Two LED lamps in a camera pod need a clear, watertight cover that follows the pod's round of 48 mm radius. Counted from the pod's axis, the cover lies on a flat seat 36 mm forward, in a channel from 17 to 29.7 mm off the centre line; the lamps are 7 mm wide and sit 4.2 mm to each side of the middle, 23.3 mm off the centre line. Two M2 shoulder screws, with shoulders 3 mm thick and 3 mm long and 5 mm heads, stand 13.3 mm to each side, 22.8 mm off the centre line. Water presses with 1 bar, the gas inside with up to 0.7 bar, and pipe walls may scrape past; 400 a year.

Knocks rule out a thin glass, so the cover is polycarbonate. It runs from 8.5 mm thick on one edge to 1.5 mm on the other, which would sink in a mould; at 400 a year it is milled and polished.

A front of 47.7 mm radius, 0.3 mm below the pod's round, would not keep off a flat wall: the channel runs across the whole pod, and a straight line over its two edges passes 47.5 mm from the pod's axis, so the cover's middle would stand 0.2 mm proud and be scraped first. So the front is milled flat, 47.2 mm from the axis and tilted by 30 degrees to lie along the channel's two edges; only a narrow strip at the thick edge keeps the radius. The flat lies 0.3 mm below the line over the edges, and follows the pod's round to within 0.8 mm. A round of 47.2 mm would clear the wall too, but would leave only 0.6 mm over the O-ring's groove at the thin edge; the flat leaves 1.1 mm. The screws' heads, 1.5 mm high, stand 0.1 mm proud of the line and may be scraped. They are steel and their shoulders seat on the pod, so they hold the wall off the cover and don't press on it. The cover is 33 mm long, to take both screws outside the seal.

Polycarbonate cracks under steady clamping. At the screws it is 2.97 mm thick under a 3 mm shoulder, so the heads never squeeze it; only the O-ring and the gas push it against them. The holes are 3.4 mm wide, which allows for thermal growth.

The O-ring's groove is 0.78 mm deep for a 1 mm cord and runs round both lamps in one oblong. Gas at 0.7 bar on its 153 mm² pushes with only 11 N.

The model, in CadQuery:

```python
"""Pod lens. Covers two lamps, 0.3 to 0.8 under the pod's round; two shoulder screws hold it on an O-ring."""

import cadquery as cq

POD_R = 48
POD_FACE = 45
POD_LAMP_Y = 4.2
POD_LAMP_Z = 23.3
LENS_SEAT, LENS_FROM, LENS_TO, LENS_HALF = 36, 17, 29.7, 16.5
LENS_FLAT, LENS_FLAT_ANGLE = 47.2, 30  # from the pod's axis; a flat wall over the channel's edges passes at 47.5
LENS_SCREWS, LENS_SHOULDER = [(-13.3, 22.8), (13.3, 22.8)], 3  # shoulder screws seat on the bezel, so the lens bears only its O-ring, 4 MPa under their heads
SQUEEZE = 0.22  # of a seal's cord


def groove(length, width, cord):
    """A seal's groove along a slot round the lamps, in the face on the seat."""
    return (
        cq.Workplane("YZ", origin=(LENS_SEAT, 0, POD_LAMP_Z))
        .slot2D(length + 1.4 * cord, width + 1.4 * cord)
        .slot2D(length - 1.4 * cord, width - 1.4 * cord)
        .extrude(cord * (1 - SQUEEZE))
    )


block = (
    cq.Workplane("XY")
    .box(POD_FACE - LENS_SEAT, 2 * LENS_HALF, LENS_TO - LENS_FROM - 0.3, centered=(False, True, False))
    .translate((LENS_SEAT, 0, LENS_FROM + 0.1))
)
flat = (
    cq.Workplane("XY")
    .box(POD_R - LENS_FLAT, 2 * LENS_HALF + 2, 20, centered=(False, True, True))
    .translate((LENS_FLAT, 0, 0))
    .rotate((0, 0, 0), (0, 1, 0), -LENS_FLAT_ANGLE)
)
shoulder = LENS_SEAT + LENS_SHOULDER - 0.03
heads = (
    cq.Workplane("YZ", origin=(shoulder, 0, 0))
    .pushPoints([(1.5 * y, z) for y, z in LENS_SCREWS])
    .slot2D(abs(LENS_SCREWS[0][0]) + 5.6, 5.6)
    .extrude(POD_FACE - shoulder)
)
holes = (
    cq.Workplane("YZ", origin=(LENS_SEAT, 0, 0))
    .pushPoints(LENS_SCREWS)
    .circle(3.4 / 2)
    .extrude(POD_FACE - LENS_SEAT)
)

lens = (
    cq.Workplane("XZ")
    .circle(POD_R - 0.3)
    .extrude(LENS_HALF, both=True)
    .intersect(block)
    .cut(flat)  # keeps the front off a flat wall
    .cut(groove(2 * POD_LAMP_Y + 9.6, 9.6, 1))
    .cut(heads)
    .cut(holes)
)

result = lens
```
